An operator's screen stands beside a machine on a bent arm. This piece is the arm's level part, 20 a year.

- Datum: the face of an 80 x 80 mounting plate on the cabinet, at its centre.
- An upright of the same section as this piece rises from its outer end, at 90 degrees; its centreline is 313 from the datum.
- A cable must pass inside. It enters through a 20 mm hole in the plate, centred 17 below the datum, and goes on up the upright.
- Two M10 screws hold the plate from behind. Their ends stand 3 out of its face, 20 above the datum and 24 to each side of it, and must find room inside this piece.
- Load: 15 kg at the upright, and a person's push of 200 N in any level direction, 842 above this piece's axis. The screen should not visibly give.
- Indoors, painted.

A push from the front twists this piece with 200 N x 842 mm = 168 N m, so it should be a closed tube. The cable hole reaches 27 mm below the axis, and the screws' ends 29 mm to each side, which asks for at least 58 mm inside. Square tube of 70 x 70 x 3 has 64 mm, and leaves 5 mm of the mounting plate all round for the weld.

Twist gives a shear of 168,000 / (2 x 67² x 3) = 6 N/mm². An outward push adds to the screen's weight and bends the tube with 214 N m, or 13 N/mm². The twist moves the screen's top by 168,000 x 313 / (79,000 x 902,000) x 842 = 0.6 mm, which nobody will see.

S235 is sawn square at the plate and at 45 degrees at the elbow. The mitre joins two equal sections edge to edge and keeps the inside open for the cable. The long side measures 348 mm and the short one 278 mm.

CAD program (CadQuery, mm):

```python
"""Arm tube. The origin is where its axis meets the upright's, z is up, and the brief's datum lies at x = -313."""

import cadquery as cq

CAB_X = 465
TUBE_WALL = 3
ARM = 70
ARM_X = 788
ARM_FLANGE_T = 10


def tube(plane, size, span, wall=TUBE_WALL):
    """Rectangular hollow section, square to the plane."""
    section = (
        cq.Sketch()
        .rect(*size)
        .vertices()
        .fillet(wall)
        .reset()
        .rect(size[0] - 2 * wall, size[1] - 2 * wall, mode="s")
    )
    return (
        cq.Workplane(plane)
        .workplane(offset=span[0])
        .placeSketch(section)
        .extrude(span[1] - span[0])
    )


MITRE = (
    cq.Workplane("XZ")
    .polyline([(-2 * ARM, 2 * ARM), (2 * ARM, -2 * ARM), (2 * ARM, 2 * ARM)])
    .close()
    .extrude(ARM, both=True)
)

arm = tube("YZ", (ARM, ARM), (CAB_X + ARM_FLANGE_T - ARM_X, ARM)).cut(MITRE)

result = arm
```
